Background: the innermost of three coaxial shafts in a robot's forearm. It takes the last motor's turning to a mitre gear in the wrist.

Positions run forward from the rear face of the coupling hub:
- Coupling hub: clamps on 8 mm, from 0 to 11 mm
- Bearings of 8 mm bore: at 12–17, 143–146.5 and 409.8–413.3 mm, all free to slide on the shaft; and at 585.7–590.7 mm, which locates it
- Lip seal for 8 mm: at 534.8–537.8 mm, pushed on from the rear
- Mitre gear: 8 mm bore, with a 3 mm cross pin at 581.2 mm
- The tube around it has an 11 mm bore
- 0.8 N·m rated, 2.3 N·m peak, reversing, at 6000 rpm
- Oil ahead of the seal, dry behind it
- 600 a year

Every neighbour has an 8 mm bore, so a plain C45 bar is enough: sawn to 593.2 mm, faced, cross drilled and ground.

Grinding gives two sizes. Most of the rod is 7.98 mm, so that hub, gear and the sliding bearings pass along it. Only the last 5 mm, under the locating bearing, is 8.009 mm for a press fit.

The seal comes on from the rear, so that end starts at 5.98 mm and widens over 2.5 mm. A square edge would cut the lip. Under the seal, 12 mm of the rod is induction hardened to 55 HRC against wear at 6000 rpm.

The weakest place is the 3 mm cross hole, where 2.3 N·m gives about 34 MPa on the net section. At 0.8 N·m the rod twists about 0.8°.

The longest span, 267 mm between the two middle bearings, whirls near 13,600 rpm.

The part in FreeCAD (millimetres):

```python
"""A6 rod. Z runs forward, and the rear face of the coupling hub is at z = -68."""

import FreeCAD as App
import Part
from FreeCAD import Vector

FOREARM = 620
SNUG, SLIP = 0.009, 0.02  # ground shafts: over size under a bearing (m5), under size in a hub
COILED_PIN = (3, 16)
RAMP = (2, 2.5)  # the 22 degree lead-in of a seal's land, DIN 3760: how much smaller it starts, and its length
BEARING_WIDTH = 5  # 688, ISO 15
MOTOR_SHAFT_LENGTH = 30
MOTOR_X = -111
A6_CENTRES = 127.3
MITRE_BACK = 25
A6_APEX = FOREARM - A6_CENTRES
ROD = 8
COUPLING_HUB = 11
COUPLING_LENGTH = 35


def turned(profile):
    """A solid of revolution through corners (diameter, z)."""
    points = [Vector(0, d / 2, z) for d, z in profile]
    face = Part.Face(Part.makePolygon(points + points[:1]))
    return face.revolve(Vector(0, 0, 0), Vector(0, 0, 1), 360)


ROD_END = A6_APEX + MITRE_BACK + BEARING_WIDTH
MITRE_PIN = 20.5
COUPLING_X = MOTOR_X + MOTOR_SHAFT_LENGTH - COUPLING_HUB
ROD_START = COUPLING_X + COUPLING_LENGTH - COUPLING_HUB - RAMP[1]

land = ROD - SLIP
seat = ROD + SNUG
seat_start = A6_APEX + MITRE_BACK
chamfer = 0.4

blank = turned([
    (0, ROD_START),
    (land - RAMP[0], ROD_START),
    (land, ROD_START + RAMP[1]),
    (land, seat_start),
    (seat, seat_start),
    (seat, ROD_END - chamfer),
    (seat - 2 * chamfer, ROD_END),
    (0, ROD_END),
])

cross_hole = Part.makeCylinder(COILED_PIN[0] / 2, ROD + 2, Vector(-ROD / 2 - 1, 0, A6_APEX + MITRE_PIN), Vector(1, 0, 0))

result = blank.cut(cross_hole)
Part.show(result)
```
